A flat gas tank for moist HF needs its upper wall, through which it is fed and rinsed. Positions are from the centre of the wall's underside, z up.

- Below: a tray, 306 x 108 mm outside, with 1.5 mm walls.
- Four posts at x = ±37.5 and ±112.5, y = 0. Each has a 17 mm shoulder that bears on the underside and a 16 mm end that passes through.
- Four gas tubes, 6.35 mm outside and 4.55 mm bore, stand upright at x = ±136.5, y = ±49.2. They are 235 mm long and their tips must line up with a rigid manifold.
- A rubber frame lies on the upper face: inside 286 x 33 mm, with a 24 mm eye round each post. It presses with 2.7 kN in all and needs a flat seat.
- Water must get in and out inside that frame.
- 40 a year.

Three things compete for this plate: a flat seal face, large rinsing openings and square tube seats. It is 316L sheet, 1.5 mm thick, laser cut, and then counterbored for the tubes.

Three windows of 46 x 24 mm sit midway between the posts. They stay 2.5 mm clear of the rubber eyes and 4.5 mm clear of the frame's long sides, so no rubber hangs over an edge. Their 6 mm corners are easy to rinse.

Each tube stands in a counterbore 6.45 mm wide and 0.7 mm deep, which places its foot and sets it roughly square. That is not enough for the tips: 0.02 mm of burr under one side of the foot moves a tip by 235 x 0.02 / 6.35 = 0.7 mm. A jig must hold all four tips in line while the tubes are welded. The 4.5 mm port below nearly matches the tube's bore, and the 0.8 mm of sheet left there can be fused to the tube from inside, away from the seal face.

The post holes are 16.3 mm, so the 17 mm shoulders cannot pass. The outer upper edge is rounded to 0.7 mm, as the rim weld leaves it.

The model, in CadQuery:

```python
"""Tank top."""

import cadquery as cq

TANK_L = 306
TANK_W = 108
SHEET = 1.5
CORNER_R, RIM_R = 1.5, 0.7  # the corner welds are dressed round; the rim weld melts the top's edge round
WINDOW_L, WINDOW_W, WINDOW_R = 46, 24, 6  # rinsing windows inside the rubber frame
WELD_PLAY = 0.3  # of the posts in their holes
CUP_D, CUP_DEPTH = 6.45, 0.7  # a counterbore seats each gas tube; a jig holds its tip in line for welding
SPIGOT_D = 16
ROD_PITCH = 75
TUBE_X, TUBE_Y = 136.5, 49.2
PORT_D = 4.5
ROD_AT = [((i - 1.5) * ROD_PITCH, 0) for i in range(4)]
TUBE_AT = [(x, y) for y in (-TUBE_Y, TUBE_Y) for x in (-TUBE_X, TUBE_X)]
WINDOW_AT = [(i * ROD_PITCH, 0) for i in (-1, 0, 1)]

windows = (
    cq.Workplane("XY")
    .pushPoints(WINDOW_AT)
    .rect(WINDOW_L, WINDOW_W)
    .extrude(SHEET)
    .edges("|Z")
    .fillet(WINDOW_R)
)

top = (
    cq.Workplane("XY")
    .box(TANK_L, TANK_W, SHEET, centered=(True, True, False))
    .edges("|Z")
    .fillet(CORNER_R)
    .faces(">Z")
    .edges()
    .fillet(RIM_R)
    .cut(windows)
    .faces(">Z")
    .workplane(origin=(0, 0, SHEET))
    .pushPoints(ROD_AT)
    .hole(SPIGOT_D + WELD_PLAY)
    .pushPoints(TUBE_AT)
    .cboreHole(PORT_D, CUP_D, CUP_DEPTH)
)

result = top
```
